- Turns with a robot's tool flange and shows, beside a fixed finger, when the tool is at zero. A fitter lays a straightedge or a fingertip across the two.
- From the tool axis and tool face: the flange has a flat 33 mm out, in a slot 12 mm wide, with an M4 thread at height 12.5.
- The fixed finger is 11.96 mm wide, its inner face 44.8 mm out, its lower end at height 23, with a screw head down to 19.
- The reducer's body fills radius 31.5 above height 20, and a wider rim, with its screw heads, starts at 36.
- Grippers may take all the room below height 6.
- One per robot, 400 a year; no load beyond a knock.

Reading by flush sides needs both pieces equally wide, so the pointer is 11.96 mm as well. The same width fits the flange's slot, which keeps it square with a single screw. At 43.5 mm from the axis, a step of 0.1 mm between the sides means 0.13°.

It is a plain block, 21.5 mm tall and 10.5 thick, milled from 6061 bar and anodised. It reaches from height 6.5, just above the gripper's zone, to 28. There it overlaps the finger by 5 mm, enough for a straightedge, with a gap of 1.3 mm between them at zero. As the tool turns, the pointer's outer edges swing at 43.9 mm and pass the finger with 0.9 mm. Its back stays 1.5 mm off the reducer's body.

The 4.5 mm hole sits low, so the screw's head passes beneath the finger. The corners are rounded to 1 mm.

CAD program (CadQuery, mm):

```python
"""Zero pointer. The origin is the hole's centre on the back face, 33 mm from the tool axis and 12.5 above the tool face; x runs across, y up, z outward."""

import cadquery as cq

PLAY = 0.02  # on each side in the flange's slot, taken off the pointer
CLEAR = {3: 3.4, 4: 4.5, 5: 5.5, 6: 6.6, 8: 9, 10: 11, 14: 15.5}
FINGER_W = 12

POINTER_W = FINGER_W - 2 * PLAY
POINTER_Y0, POINTER_Y1 = -6, 15.5
POINTER_T = 10.5

pointer = (
    cq.Workplane("XY")
    .center(0, (POINTER_Y0 + POINTER_Y1) / 2)
    .rect(POINTER_W, POINTER_Y1 - POINTER_Y0)
    .extrude(POINTER_T)
    .edges("|Z")
    .fillet(1)
)
pointer = pointer.cut(cq.Workplane("XY").circle(CLEAR[4] / 2).extrude(POINTER_T))

result = pointer
```
